This shaft joins a small electric motor's coupling to a boat propeller. It gets 0.035 N m in steady running and 0.12 N m at peak, both ways, and up to 7,900 rpm with the boat out of the water: the motor's 7,500 at 12 V, raised by a full pack's 12.6 V.

Measure forward from the after bush's thrust face, in mm:

- Bushes of 4.00 bore: 0 to 10 and 233.5 to 243.5.
- Rubber lip seal for a 4 mm shaft: lip at 245.5.
- PTFE washer round the shaft, 3.3 bore: 250 to 251. The coupling bears on it when the propeller pulls astern.
- Coupling: 3.175 bore from 251.1, 9.5 deep, with an M3 grub screw at 255.6.
- Astern of 0: two M4 washers with an O-ring between them, down to -3.4, then an M4 nut to -6.6. The propeller's hub follows, with an M4 thread 13.5 deep.

The shaft is withdrawn astern through bushes and seal, and must not cut the lip. Lake water at one end, grease along the rest. 400 a year.

Whirling sets the diameter. Between bush centres 233.5 mm apart, a 3.96 mm steel shaft whirls at about 8,400 rpm, 6% above the 7,900 rpm limit. That margin is thin and has to be tested. At 3 mm it would whirl at 6,400.

I start from 4 mm stainless 316 bar, which stands lake water. The running length is ground to 3.96 mm, for 0.04 mm of clearance in the bushes and a smooth track for the lip.

The after end has 16 mm of M4 thread. It goes 12 mm into the propeller and carries the nut, which jams against the hub so that neither direction unscrews it. The thread ends before the bush.

The forward end steps down to 3.15 mm through a 2 mm taper that starts beyond the lip and ends 0.6 mm short of the PTFE washer. The flat for the grub screw, 0.4 mm deep, lies on this thinner part, so its edges pass the lip without touching. At 0.12 N m the 3.15 mm round sees about 20 MPa, somewhat more at the flat.

The overall length is 278 mm.

The part in CadQuery (millimetres):

```python
"""Propeller shaft. z runs forward from its after end, which lies 18.6 astern of the after bush's thrust face.

PROP_AT, SHAFT_AT, SEAL_AT, TUBE_AT, HOUSING_AT and COUPLER_AT are measured from a point 32.6 astern of that face, the mouth of the propeller's shroud.
GRUB_AT is measured from the coupling's after end, and FLAT_AT from the shaft's."""

import cadquery as cq

PROP_AT = 26
SHAFT_D, SHAFT_AT, SHAFT_L, SHAFT_THREAD = 3.96, 14, 278, 16  # M4 for the propeller, which a nut jams for both ways of turning
STUB_D, STUB_L, STUB_TAPER, SHAFT_FLAT, FLAT_L = 3.15, 10, 2, 0.4, 5  # the flat lies on a thinner end, which passes the seal's lip without touching
NUT_H, THRUST_WASHER_T, SEAL_GAP, END_PLAY = 3.2, 0.8, 1.7, 0.1
TUBE_L = 225
BUSH_FLANGE_T = 1
SEAL_AT = PROP_AT + NUT_H + THRUST_WASHER_T
TUBE_AT = SEAL_AT + SEAL_GAP + THRUST_WASHER_T + END_PLAY + BUSH_FLANGE_T
HOUSING_L = 32
HOUSING_SOCKET = 8
COUPLER_WASHER = (14, 3.3, 1)
HOUSING_AT = TUBE_AT + TUBE_L - HOUSING_SOCKET
GRUB_AT = 4.5
COUPLER_AT = HOUSING_AT + HOUSING_L + COUPLER_WASHER[2] + END_PLAY
FLAT_AT = COUPLER_AT + GRUB_AT - SHAFT_AT


def turned(profile):
    """A round piece about z from its (diameter, z) corners."""
    return (
        cq.Workplane("XZ")
        .polyline([(d / 2, z) for d, z in profile])
        .close()
        .revolve(360, (0, 0), (0, 1))
    )


stub = SHAFT_L - STUB_L
shaft = turned([(0, 0), (3, 0), (4, 0.5), (4, SHAFT_THREAD), (SHAFT_D, SHAFT_THREAD), (SHAFT_D, stub - STUB_TAPER), (STUB_D, stub),
                (STUB_D, SHAFT_L - 0.4), (STUB_D - 0.8, SHAFT_L), (0, SHAFT_L)])
flat = cq.Workplane("XY", origin=(0, STUB_D / 2, FLAT_AT)).box(STUB_D, 2 * SHAFT_FLAT, FLAT_L)

result = shaft.cut(flat)
```
